The operating handle of a breaker sits on a U-shaped yoke whose two legs rock on short pivots, one on each side of the mechanism. Measured inward from a side plate's inner face, the yoke's leg fills 0.2 to 1.7 mm and has a 5.2 mm hole; a moving spring passes at 1.95 mm. The side plate is 2 mm thick with a 3.1 mm hole, and 1 mm is free beyond it. Each pivot carries up to 200 N while the leg rocks through 30 degrees, by hand and slowly. Design this pivot for 200,000 pieces a year.

A pin right across the mechanism would run through the space of the springs, so each leg gets its own stub.

The bearing is 5 mm across and 1.7 mm long. It ends flush with the yoke's leg and leaves 0.25 mm to the spring. A 3 mm tenon goes through the side plate and is riveted to a head 4.4 mm across and 0.8 mm high.

The load acts about 0.95 mm from the plate, so the tenon's root sees 200 x 0.95 / 2.65 = 72 MPa. The pressure in the leg's hole is 200 / (5 x 1.5) = 27 MPa. With slow rocking by hand, neither calls for hardening. Plain C10C is soft enough to cold head and to rivet, and zinc plating protects it. The shoulder against the plate gives the riveting something firm to pull on.

The part in OpenSCAD (millimetres):

```openscad
// Yoke stud. Heights run outward from the middle of the mechanism;
// the side plate's inner face lies at FRAME_X.

$fn = 96;

FRAME_T = 2;
TENON_D = 3;
YOKE_X = 14.5;
FRAME_X = 16.2;
STUD_D = 5;

// The end of a tenon from the sheet's far face on: its head, or the stock for it.
function riveted_end(start, staked, head_d = 4.4, head = 0.8, d = TENON_D) =
    staked
        ? [[d, start], [head_d, start], [head_d, start + head]]
        : [[d, start + head * pow(head_d / d, 2)]];

staked = true;

// Diameter and height of each corner
profile = concat(
    [[STUD_D, YOKE_X], [STUD_D, FRAME_X], [TENON_D, FRAME_X]],
    riveted_end(FRAME_X + FRAME_T, staked)
);

rotate_extrude()
    polygon(concat(
        [[0, profile[0][1]]],
        [for (p = profile) [p[0] / 2, p[1]]],
        [[0, profile[len(profile) - 1][1]]]
    ));
```
